Each heating element in our furnace ends in two straight 3 mm rods of heating alloy, which carry 7.6 A at up to 240 V out through the back of the heater. We need an insulator round each rod.

Going outward, the rod leaves the muffle's back face through a groove 4 mm wide. It then crosses 28 mm of fibre board, which can be drilled to suit, and an earthed casing of 1 mm sheet with a 13 mm hole. A porcelain terminal block lies flat on the casing's outside and clamps the rod.

The insulator must keep the rod in the middle of the casing's hole, with at least 4.5 mm between live metal and the sheet. The inner end sits against the muffle of a furnace that runs at up to 1,200 °C for a week. The rod must stay free to expand. One heater has eight such rods, which makes 320 insulators a year.

A plain alumina tube does this: it insulates when hot, and stock tube is extruded and fired in such sizes, so it only needs cutting to length.

It is 29 mm long, for 28 mm of board and 1 mm of casing. It therefore ends flush with the casing's outside, where the terminal block covers it. At the other end the muffle's 4 mm groove is too narrow for the 6 mm tube, so the sleeve is held both ways even if its cement cracks.

The bore is 3.4 mm. A 3 mm rod grows by about 15 × 10⁻⁶ × 3 × 1,200 = 0.05 mm, well within the 0.4 mm of play, so it cannot split the tube. The wall is 1.3 mm.

Set in the board, the sleeve centres the rod in the casing's hole. That leaves (13 − 3) / 2 = 5 mm from rod to sheet, less at most 0.25 mm of play.

The model, in FreeCAD:

```python
"""Lead sleeve."""

import FreeCAD as App
import Part
from FreeCAD import Vector

SHELL_T = 1
LINING_D = 110
MUFFLE = 82
SLEEVE_D = 6
SLEEVE_BORE = 3.4


def ring(outside, bore, length):
    piece = Part.makeCylinder(outside / 2, length)
    return piece.cut(Part.makeCylinder(bore / 2, length))


result = ring(SLEEVE_D, SLEEVE_BORE, LINING_D + SHELL_T - MUFFLE)
Part.show(result)
```
